The blade of a stone saw is clamped between two flanges. This note covers the loose one, which comes off at every blade change; we need 60 a year.

From the blade's front face, going outwards:
- the arbor is 50 mm in diameter up to 21.4 mm;
- its left-hand M42 thread starts at 26.4 mm, with a nut 65 mm across flats;
- the hood's front plate is at 41 mm.

The fixed flange behind the blade is 160 mm across and touches it only outside 120 mm. Blades are 350 to 600 mm across. Starting torque reaches 245 N m, and the nut clamps with about 25 kN. Water and grit run over everything.

The blade must be gripped on the same ring from both sides, or the clamp would dish it. So the flange is 160 mm across, with a recess 120 mm wide and 1.5 mm deep that keeps the middle off the blade. Inside its chamfers the ring has 8,100 mm², and 25 kN presses it with 3.1 MPa.

It is turned from hollow C45 bar. The disc is 14 mm thick. A 90 mm hub carries it to 25 mm, wide enough for the whole nut.

That length matters: it ends 3.6 mm beyond the arbor's 50 mm seat, so the nut pulls on the flange and not on the arbor's shoulder. It also stays 16 mm inside the hood. The bore is 50.05 mm, a sliding fit for changes by hand. It has no key, so the flange can drag the nut round; as the thread is left-hand, the blade's drag tightens it.

The part in CadQuery (millimetres):

```python
"""Outer flange."""

import cadquery as cq

BLADE_SEAT_D = 50
BLADE_FLANGE_D = 160

OUTER_FLANGE_L = 25

LEAD = 1.0
RECESS_LEAD = 0.6

flange_r = BLADE_FLANGE_D / 2
hub_r = 90 / 2
recess_r = 120 / 2
bore_r = (BLADE_SEAT_D + 0.05) / 2

# The half section of a round piece, with a lead-in on every edge.
result = (
    cq.Workplane("XZ")
    .polyline([
        (recess_r + RECESS_LEAD, 0),
        (flange_r - LEAD, 0),
        (flange_r, LEAD),
        (flange_r, 14 - LEAD),
        (flange_r - LEAD, 14),
        (hub_r, 14),
        (hub_r, OUTER_FLANGE_L - LEAD),
        (hub_r - LEAD, OUTER_FLANGE_L),
        (bore_r + LEAD, OUTER_FLANGE_L),
        (bore_r, OUTER_FLANGE_L - LEAD),
        (bore_r, 1.5 + LEAD),
        (bore_r + LEAD, 1.5),
        (recess_r, 1.5),
        (recess_r, RECESS_LEAD),
    ])
    .close()
    .revolve(360, (0, 0, 0), (0, 1, 0))
)
```
